We need a tyre for a 160 g classroom robot that steers by driving its two wheels at different speeds, so it also has to scrub round on the spot.

Datum: the wheel's middle, on the axle. The tyre must measure 44 mm across as moulded. The rim is a plain drum 11.4 mm wide, 39.4 mm in diameter on the robot's side and 39.2 mm on the outer side, where its edge is rounded. On the robot's side a toothed ring, 27.2 mm in diameter, stands 2.4 mm out from the drum. The robot's board begins 15 mm inward of the datum.

The drive can pull 1.4 N at the tread, and a hand may press 25 N onto the wheel. Floors are dry: tables, vinyl, tape. Pupils should be able to change the tyre without tools or glue. Quantity: 20,000 a year.

Changing it by hand settles the material. To come off, the tyre's opening must stretch over the whole drum, from 27.6 to 39.4 mm, or 43 %. Natural rubber does that and returns, and it grips dry floors.

The bore is 38.4 mm, so the drum stretches it by up to 2.6 %. A 2.8 mm wall on each side reaches down past the drum and keeps the tyre from walking off sideways in turns. The 27.6 mm opening clears the toothed ring. Overall width is 17 mm, well short of the board.

The tread is slightly crowned and its shoulders are rounded, so less of it scrubs when the robot spins. Twenty wavy grooves, 2 mm wide and 1.6 mm deep, leave 1.2 mm of rubber below them.

It is pressed round a loose mandrel that lifts out with the tyre. The mould halves part along the 0.7 mm bridge in the middle of each groove.

The part in build123d (millimetres):

```python
"""Tyre."""

from build123d import *

CUT = Mode.SUBTRACT
SIDES = (1, -1)  # left, right
TYRE_D, TYRE_W, TYRE_WALL = 44, 17, 2.8
TYRE_MOUTH_D, TYRE_CROWN, TYRE_SHOULDER = 27.6, 0.7, 2.2
TYRE_STRETCH = 1  # the bore is this much smaller than the drum
GROOVES, GROOVE_W, GROOVE_DEPTH, GROOVE_WAVE, GROOVE_BRIDGE = 20, 2, 1.6, 1.4, 0.7
DRUM_D, DRUM_W = TYRE_D - 2 * TYRE_WALL + TYRE_STRETCH, TYRE_W - 2 * TYRE_WALL


def groove_sketch():
    """One wavy cross groove on its floor, in two halves with a bridge between."""
    wave = [(-TYRE_W / 2 - 0.5, -0.45), (-TYRE_W / 4, -1), (0, 0), (TYRE_W / 4, 1), (TYRE_W / 2 + 0.5, 0.45)]
    floor = Plane((TYRE_D / 2 - GROOVE_DEPTH, 0, 0), x_dir=(0, 0, 1), z_dir=(1, 0, 0))
    with BuildSketch(floor) as groove:
        with BuildLine():
            flanks = [Spline([(u, -v * GROOVE_WAVE + side * GROOVE_W / 2) for u, v in wave]) for side in SIDES]
            for end in (0, 1):
                Line(flanks[0] @ end, flanks[1] @ end)
        make_face()
        Rectangle(GROOVE_BRIDGE, 4 * GROOVE_W, mode=CUT)
    return groove.sketch


r, half, mouth = TYRE_D / 2, TYRE_W / 2, TYRE_MOUTH_D / 2
with BuildPart() as tyre:
    with BuildSketch(Plane.XZ) as section:
        with BuildLine():
            Polyline((r - TYRE_CROWN, -half), (mouth, -half), (mouth, half), (r - TYRE_CROWN, half))
            ThreePointArc((r - TYRE_CROWN, half), (r, 0), (r - TYRE_CROWN, -half))
        make_face()
        fillet(section.vertices().group_by(Axis.X)[-1], TYRE_SHOULDER)
        fillet(section.vertices().group_by(Axis.X)[0], 0.8)
        Rectangle(DRUM_D - TYRE_STRETCH, DRUM_W, mode=CUT)
    revolve(axis=Axis.Z)
    groove = extrude(groove_sketch(), 2 * GROOVE_DEPTH, dir=(1, 0, 0), mode=Mode.PRIVATE)
    with PolarLocations(0, GROOVES):
        add(groove, mode=CUT)

result = tyre.part
```
